A flat cable runs along the side of a carriage inside a tube. This part keeps it there, so that it never rubs on the tube's slot.
- Datum: tube axis; x forward, y sideways, z up.
- Cable: 0.9 mm thick, lying on the carriage's side face y = 26, from z = 16.5 to 22.5.
- That side face runs forward to x = 34, where the corner is cut away.
- Fixing: a wing's front face at x = 28.5 has an M3 thread at y = 31, z = 29.5. The wing is cut away from z = 13 to 24.5.
- Tube: inner radius 48. Carriage and keeper travel along it without touching.
- Load: only the cable's springiness.
- Fitted with the cable in place, plugs on. 150 needed yearly.

Since the cable already carries its plugs, the keeper must go on from the side. It is a bridge: a hollow 1.3 mm deep and 7 mm high lies over the cable, and the carriage's side closes it. The 0.9 mm cable stays loose, so the keeper guides it and takes no pull.

The bridge runs from x = 28.5, level with the wing's front, to 34, where the side face ends. It is 3 mm thick, 1.7 mm over the cable. A foot, 2.5 mm thick and 8 mm high, carries one 3.4 mm hole for the M3 screw. The foot's outer corner is 46.2 mm from the tube's axis, which leaves 1.8 mm.

Laser-sintered PA12 suits it: foot and hollow face different ways, the load is tiny, and 150 a year doesn't pay for a mould. Nylon also has no sharp burr against the insulation.

The part in build123d (millimetres):

```python
"""Ribbon keeper. Holds the flat cable against the carriage's side, away from the sleeve"""

from build123d import *

LEFT = (-1, 0, 0)
BELOW = (Align.CENTER, Align.CENTER, Align.MAX)
CLEAR = {2: 2.4, 2.5: 2.9, 3: 3.4, 4: 4.5, 5: 5.5}  # ISO 273 clearance holes
CARRIAGE_X = (21, 41)
CARRIAGE_W = 52
WING_X = 28.5
WING_BOLT_Y = 31
NOTCH, NOTCH_Z = 7, (13, 24.5)  # the wires' way across the carriage's corner
CORE_Z = 17
PAD_W = 7
KEEPER_T, KEEPER_GAP, KEEPER_FOOT, KEEPER_BOLT_Z = 3, 1.3, (2.5, 8.3, 8), 29.5


def seats(way, points, frame=Location()):
    """Places on a face that looks that way."""
    return [frame * Location(Plane(Vector(point), z_dir=way)) for point in points]


def block(x, y, z, mode=Mode.ADD):
    """A box between three pairs of limits."""
    with Locations((sum(x) / 2, sum(y) / 2, sum(z) / 2)):
        Box(abs(x[1] - x[0]), abs(y[1] - y[0]), abs(z[1] - z[0]), mode=mode)


def across(width, middle=0):
    return middle - width / 2, middle + width / 2


def bore(d, depth, way, points, mouth=0):
    """Holes into a face that looks that way; mouth is the diameter of a 90 degree countersink."""
    with Locations(*seats(way, points)):
        Cylinder(d / 2, depth, align=BELOW, mode=Mode.SUBTRACT)
        if mouth:
            Cone(d / 2, mouth / 2, (mouth - d) / 2, align=BELOW, mode=Mode.SUBTRACT)


(thickness, width, height), side = KEEPER_FOOT, CARRIAGE_W / 2
span, foot = (WING_X, CARRIAGE_X[1] - NOTCH), across(height, KEEPER_BOLT_Z)
with BuildPart() as keeper:
    block((WING_X, WING_X + thickness), (side, side + width), foot)
    block(span, (side, side + KEEPER_T), (NOTCH_Z[0], foot[0]))
    block(span, (side, side + KEEPER_GAP), across(PAD_W, CORE_Z + 2.5), Mode.SUBTRACT)
    bore(CLEAR[3], thickness, LEFT, [(WING_X, WING_BOLT_Y, KEEPER_BOLT_Z)])

result = keeper.part
```
